This bar pushes the plunger of a manual sausage stuffer down a canister and pulls it back.

Datum: the bar's axis and the lower face of its lower guide.

- Two guides, 22.0 mm bore, at heights 0 to 22 and 110 to 132. The bar must fill both throughout a 346.5 mm stroke.
- Pinion behind the bar: ten teeth, module 2.5, profile shift 0.4, 31 mm outside diameter, axis 18 mm behind and 77.5 mm up.
- Lower end: an M12 stud, 20 mm deep, joins the plunger's hub.
- Upper end: a 30 mm cap, 5.5 mm thick, held by an M8 × 16 countersunk screw. It lands on the upper guide at the bottom of the stroke.
- A shaft end stands 13 mm to the right of the axis.
- Worst load: 9.9 kN along the bar, and 3.6 kN pushing it away from the pinion.
- It hangs above food and is wiped with water.
- 3,000 a year.

Stroke plus guided length gives the bar's length: 346.5 + 132 = 478.5 mm. A round bar needs only round guides, so I take 22 mm bar and grind it to 21.8, which leaves 0.2 mm of play and clears the shaft end by 2 mm.

The teeth need width, so a flat is milled 7 mm behind the axis, where the bar is still 16.7 mm wide. It carries 49 gaps at 7.85 mm. The lowest 45 mm stay fully round.

With the plunger down, 346.5 mm of bar stands free. At a tooth gap the stiffness is about 2,270 mm⁴, so it buckles at π² × 200,000 × 2,270 / 346.5² = 37 kN, nearly four times the worst load.

The material is 420 stainless for hard teeth and wet cleaning. Both end holes are tapped. The lower one is 26 mm deep, 6 mm past the stud, so the thread is full where the stud ends.

CAD program (FreeCAD, mm):

```python
"""Rack, upright, with its teeth toward +Y (behind).

Z = 0 is the bar's lower end, which is level with the lower guide's lower face
only when the plunger is fully up. FAST_Z, BOSS_Z and CAN_Z are heights above
the table, where that face lies at 534.5.
"""

from math import pi, radians, tan
import FreeCAD as App
import Part
from FreeCAD import Vector

RACK_PINION = (2.5, 10, 0.4, 31)
BACKLASH = 0.12
RACK_D, RACK_FLAT, RACK_ROUND, RACK_PLAIN, RACK_PLAIN_TOP = 21.8, 7, 45, 60, 35  # ground from 22 bar
CAP_SCREW = 8
CAP_SCREW_L = 16
RACK_M = RACK_PINION[0]
FAST_Z = 612
RACK_BUSH_THICK = 2
BOSS_Z = (536.5, 664.5)
CAN_Z = 151
FLOOR_T = 3
FLOOR_GAP = 2
HUB_H = 32
STUD_D, STUD_L, STUD_OUT, TAP_LEAD = 12, 35, 15, 6  # the lower hole is tapped on past the stud
PLUNGER_Z = CAN_Z + FLOOR_T + FLOOR_GAP
RACK_Z = PLUNGER_Z + HUB_H
RACK_L = BOSS_Z[1] + RACK_BUSH_THICK - RACK_Z
GAP_PITCH = pi * RACK_M
FIRST_GAP = RACK_PLAIN + (FAST_Z - RACK_Z - RACK_PLAIN) % GAP_PITCH
GAPS = int((RACK_L - RACK_PLAIN_TOP - FIRST_GAP) / GAP_PITCH) + 1

depth = 2.25 * RACK_M
mouth = (GAP_PITCH / 2 + BACKLASH) / 2 + RACK_M * tan(radians(20))
floor = mouth - depth * tan(radians(20))

flat = Part.makeBox(
    RACK_D, RACK_D, RACK_L, Vector(-RACK_D / 2, RACK_FLAT, RACK_ROUND)
)

gaps = []
for k in range(GAPS):
    z = FIRST_GAP + k * GAP_PITCH
    outline = [
        Vector(-RACK_D / 2, RACK_FLAT, z - mouth),
        Vector(-RACK_D / 2, RACK_FLAT, z + mouth),
        Vector(-RACK_D / 2, RACK_FLAT - depth, z + floor),
        Vector(-RACK_D / 2, RACK_FLAT - depth, z - floor),
    ]
    profile = Part.Face(Part.makePolygon(outline + outline[:1]))
    gaps.append(profile.extrude(Vector(RACK_D, 0, 0)))

stud_hole = Part.makeCylinder(STUD_D / 2, STUD_L - STUD_OUT + TAP_LEAD)
cap_hole = Part.makeCylinder(
    CAP_SCREW / 2, CAP_SCREW_L - 2, Vector(0, 0, RACK_L), Vector(0, 0, -1)
)

rack = Part.makeCylinder(RACK_D / 2, RACK_L)
rack = rack.cut(flat).cut(gaps).cut([stud_hole, cap_hole])

result = rack.removeSplitter()
Part.show(result)
```
